- In a rotary DC switch, joins two contact decks of one pole in series. It provides the rear fixed contact of both decks.
- Datum: the rotor's axis and the middle plane of the first deck's contact. The second deck's plane is 9 mm higher.
- In each deck a pair of sprung blades slides on from the side and presses with about 4 N a face. The blades reach 18.2 mm from the axis; no fixed metal may come nearer to it than 14 mm.
- The plastic decks have 5.3 mm slots for the contacts. Behind them is a recess 11.3 mm wide, from 3.5 to 6.5 mm high, with its front stop 20.1 mm from the axis.
- The link enters from behind; an insulating strip then closes the room at 21.8 mm.
- 22 A continuous, arcs at the contact tips.
- 300,000 a year.

Two contacts and a jumper would add two joints in a path that carries 22 A. One bent strip has none.

I cut it from 1.6 mm copper, 5 mm wide, and bend it into a U on a multi-slide. The section is 8 mm², so 22 A gives 2.75 A/mm². Silver plating protects the faces that the blades rub.

The two tongues lie 9 mm apart, one in each deck's plane, and end 14.5 mm from the axis. The blades reach 18.2 mm, so they overlap by 3.7 mm when closed, and the tips still respect the 14 mm limit.

The web stands with its middle 21 mm from the axis. Two wings widen it to 11 mm over a height of 2.6 mm. They sit in the recess: its front stops the link from moving toward the rotor, and the strip behind stops it from backing out. So it needs no screw or rivet. The wings stand from 3.7 to 6.3 mm high, which leaves 0.2 mm above and below. At the recess's full 3 mm, a slightly high wing or low recess would jam. Wings of 2.8 mm would have 0.1 mm a side, and a bend that is 0.1 mm out would use that up. The inner bend radius is 1.3 mm.

The model, in OpenSCAD:

```openscad
// Series link. The rear tongues of a pole's two decks. Its wings lie shut in between the boxes.

$fn = 96;

BOX_FLOOR = 2;
DECK_H = 9;
CONTACT_T = 1.6;
CONTACT_R = 1.3;
TONGUE_W = 5;
TONGUE_Y = 14.5;
LINK_Y = -21;
LINK_WINGS = [11, 2.6];
WING_GAP = 0.2;  // above and below the wings in their recess
SLOT_Z = (BOX_FLOOR + DECK_H) / 2;  // a contact's middle plane above the underside of its own deck
eps = 0.01;

// The rectangle between the centres of the bends, running past the open end.
module bend_core() {
    r = CONTACT_R + CONTACT_T / 2;
    translate([LINK_Y + r, r])
        square([-TONGUE_Y - LINK_Y - r + eps, DECK_H - 2 * r]);
}

// The edge view of the bent strip; CONTACT_R is the inner radius.
module bent_strip() {
    intersection() {
        difference() {
            offset(r = CONTACT_R + CONTACT_T) bend_core();
            offset(r = CONTACT_R) bend_core();
        }
        translate([LINK_Y - CONTACT_T, -CONTACT_T])
            square([-TONGUE_Y - LINK_Y + CONTACT_T, DECK_H + 2 * CONTACT_T]);
    }
}

module link() {
    rotate([90, 0, 90])
        linear_extrude(TONGUE_W, center = true)
            bent_strip();
    translate([-LINK_WINGS[0] / 2, LINK_Y - CONTACT_T / 2, DECK_H - SLOT_Z + WING_GAP])
        cube([LINK_WINGS[0], CONTACT_T, LINK_WINGS[1]]);
}

link();
```
